- One of two equal fingers of a parallel gripper for 25 mm tubes; 20 a year.
- Datum: rail's floor z = 0; gripping face of the pad x = 0, body towards +x. Travel 16 mm along x.
- Rail: channel 36.8 mm wide and 2.8 high, slot above it 32.6 wide, top at z 5.
- Pad: foam, 30 x 23 x 2 mm, centre at z 23.5.
- Pull rod: arrives from the pad's side on an M3 pin at x 16. Its sleeve fills z 5.9 to 9.7.
- Crank: when closed, its axis is at x 0. It then reaches 11.5 mm towards the finger, from z 1.1, with screw heads up to z 11.3.
- Load at the pad: 17 N in use, 160 N if the servo stalls.
- Outdoors, dry and dusty.

The crank and rod have to work inside the finger, so it is a hollow wedge, printed in PA12 powder.

A shoe 36.2 mm wide and 2.3 mm high runs in the rail with 0.3 mm of play at each side and 0.5 mm in height. Two cheeks, 2.5 mm thick and 32 mm over their outsides, taper to the tip. They carry a 2.5 mm jaw plate for the pad. The plate starts at z 12, just over the crank's screw heads; below that the front is open.

A pin held at one end would lean under the rod's pull. The sleeve therefore sits between a bar below, with a threaded insert, and a 4.5 mm bridge above, and the screw is held in both.

Beside the rod only the cheeks connect top and bottom. At stall, 160 N × 13.8 mm on two sections of 2.5 x 15.6 mm gives 11 MPa, about a quarter of the nylon's strength.

The model, in CadQuery:

```python
"""Finger. A jaw plate between two wedge-shaped cheeks, on a shoe that runs in the rail. The pad's face is x = 0; z = 0 is the servo's middle, 17.5 below the rail's floor."""

import cadquery as cq

SERVO_T = 29
SERVO_FACE = SERVO_T / 2
HORN_FACE = 18.6
RAIL_W = 42
RAIL_H = 8
RAIL_FLOOR = 3
RAIL_WALL = 2.6
RAIL_LEDGE = 2.2
SLIDE_PLAY, SLIDE_LIFT = 0.3, 0.5  # at each side; up and down
CRANK_D = 23
CRANK_T = 4.76
SLEEVE_L = 2.6
SLEEVE_FLANGE_T = 1.2
INSERT_HOLE = 4
FINGER_L, FINGER_W, FINGER_TOP, FINGER_WALL, FINGER_PIN = 19.5, 32, 53, 2.5, 16
JAW_Z, BRIDGE_T, BRIDGE_HOLE, PIN_BOSS = 29.5, 4.5, 3.1, 7.6  # a bridge holds the upper end of the rod's pin
PAD_T = 2
CRANK_TOP = HORN_FACE + CRANK_T
BRIDGE_Z = CRANK_TOP + SLEEVE_L + SLEEVE_FLANGE_T
SLIDE_Z = SERVO_FACE + RAIL_FLOOR

sole, shoe_h = SLIDE_Z + SLIDE_LIFT / 2, RAIL_H - RAIL_FLOOR - RAIL_LEDGE - SLIDE_LIFT
finger = (
    cq.Workplane("XZ")
    .polyline([(PAD_T, sole), (FINGER_L, sole), (FINGER_L, SERVO_FACE + RAIL_H + 1), (PAD_T + FINGER_WALL, FINGER_TOP), (PAD_T, FINGER_TOP)])
    .close()
    .extrude(FINGER_W / 2, both=True)
)
shoe = cq.Workplane("XY", origin=(PAD_T, 0, sole)).box(
    FINGER_L - PAD_T, RAIL_W - 2 * RAIL_WALL - 2 * SLIDE_PLAY, shoe_h, centered=(False, True, False)
)

# hollow for crank and rod; the rod's pin stands between a bar and a bridge
clear, top = CRANK_D / 2 + SLIDE_LIFT, BRIDGE_Z + BRIDGE_T
hollow = (
    cq.Workplane("XZ")
    .polyline([(0, sole), (clear, sole), (clear, CRANK_TOP), (FINGER_L, CRANK_TOP), (FINGER_L, BRIDGE_Z), (clear, BRIDGE_Z), (clear, JAW_Z), (0, JAW_Z)])
    .close()
    .polyline([(PAD_T + FINGER_WALL, top), (FINGER_L, top), (FINGER_L, FINGER_TOP), (PAD_T + FINGER_WALL, FINGER_TOP)])
    .close()
    .extrude(FINGER_W / 2 - FINGER_WALL, both=True)
)
finger = finger.union(shoe).cut(hollow)

for low, high, hole in ((sole, CRANK_TOP, INSERT_HOLE), (BRIDGE_Z, top, BRIDGE_HOLE)):
    pin = cq.Workplane("XY", origin=(FINGER_PIN, 0, low))
    finger = finger.union(pin.circle(PIN_BOSS / 2).extrude(high - low))
    finger = finger.cut(pin.circle(hole / 2).extrude(high - low))

result = finger
```
